A pool cleaner steers by letting its rear axle swing 4° about an upright 4 mm pin near the left wheel, and this piece joins axle and pin. Taking the point on the 8 mm axle level with the pin as datum, the pin stands 8.5 mm behind it; both sit in a socket of the body 23.4 mm long and 15.6 mm high with 5 mm corners, whose middle lies 2.4 mm behind the axle and whose mouth is 6 mm outboard; it has this size at the mouth and narrows inward by 0.55° a side. The wheel's hub ends 20 mm outboard and needs 0.3 mm of end play. The axle must turn freely, the swing must need well under 1 N at the far wheel, and the corner carries 50 N when the robot is set down full of water; 20,000 a year, in chlorinated water with sand.

Friction decides the material here: acetal slides well when wet, against both the stainless axle and the socket. It is injection moulded, with a slide for the cross hole.

The body is a block of 21.4 × 15.2 × 8 mm. At the level of the pin it has 0.14 mm of play above and below, so that the 50 N can pass by broad contact into the socket and not through the pin. Lengthwise it has 0.94 mm a side, which leaves room for the 4° swing.

The neck's ribs must leave this play above and below. Their roots, 4 mm outboard, still lie inside the socket, which is 15.56 mm high there. Ribs that end 8.2 mm from the axle's axis at the neck's tip would measure 15.63 mm over the corners of their roots, and the swivel would jam. They end at 7.8 mm, so their roots measure 14.93 mm and clear the socket by 0.3 mm above and below.

The pin's hole is 3.98 mm, so the 4 mm pin presses in and turns with the block. About 2.4 mm of material stays between it and the axle's bore.

The bore is tightest at the level of the pin, 8.12 mm, and widens both ways. A ribbed neck reaches out 19.7 mm and spaces the wheel, which saves a separate sleeve on this side.

The model, in CadQuery:

```python
"""Swivel. It carries the rear axle on the kingpin, and spaces the left wheel.
The origin is the point on the axle level with the pin; Z points outboard along the axle, X forward, and the upright pin lies along Y."""

from math import radians, tan
import cadquery as cq

DRAFT = 0.7
AXLE_D = 8
TYRE_FACE_Y = 201
HUB_DEPTH = 41
END_PLAY = 0.3
SLEEVE_END_Y = TYRE_FACE_Y - HUB_DEPTH - END_PLAY
KINGPIN_D = 4
KINGPIN_BACK = 8.5
KINGPIN_Y = 140
SWIVEL = (21.4, 15.2, 8)
SWIVEL_AT = -2.4


def post(at, d, z0, z1, draft=DRAFT):
    """A boss or core pin along Z: d across at z1, wider by its draft at z0."""
    length = z1 - z0
    root = d / 2 + length * tan(radians(draft))
    return cq.Workplane("XY", origin=(at[0], at[1], z0)).circle(root).extrude(length, taper=draft)


def block(at, size, z0, z1, draft=DRAFT):
    """A drafted block along Z: size at z1, wider at z0."""
    grow = abs(z1 - z0) * tan(radians(draft))
    return (
        cq.Workplane("XY", origin=(at[0], at[1], z0))
        .rect(size[0] + 2 * grow, size[1] + 2 * grow)
        .workplane(offset=z1 - z0)
        .rect(*size)
        .loft(ruled=True)
    )


def turned(profile):
    """A body of revolution from (radius, place along the axis) corners."""
    return cq.Workplane("XZ").polyline(profile).close().revolve(360, (0, 0), (0, 1))


def sleeve_ribs(z0, z1):
    """They end 7.8 from the axis at z1, so that their wider roots clear the socket."""
    rib = block((6.6, 0), (2.4, 1.8), z0, z1)
    return [rib.rotate((0, 0, 0), (0, 0, 1), 60 * k) for k in range(6)]


def swivel_pin_hole():
    return (
        cq.Workplane("XZ", origin=(-KINGPIN_BACK, SWIVEL[1], 0))
        .circle((KINGPIN_D - 0.02) / 2)
        .extrude(2 * SWIVEL[1])
    )


bore, half, length = AXLE_D / 2, SWIVEL[2] / 2, SLEEVE_END_Y - KINGPIN_Y

outline = cq.Sketch().push([(SWIVEL_AT, 0)]).rect(*SWIVEL[:2]).reset().vertices().fillet(5)
swivel = (
    cq.Workplane("XY")
    .placeSketch(outline)
    .extrude(half, taper=DRAFT)
    .mirror("XY", union=True)
    .union(post((0, 0), 12.5, half, length))
)
for rib in sleeve_ribs(half, length):
    swivel = swivel.union(rib)

axle_bore = turned([
    (0, -half),
    (bore + 0.45, -half),
    (bore + 0.12, 0.5 - half),
    (bore + 0.06, 0),
    (bore + 0.22, length - 0.5),
    (bore + 0.6, length),
    (0, length),
])
swivel = swivel.cut(axle_bore).cut(swivel_pin_hole())

result = swivel
```
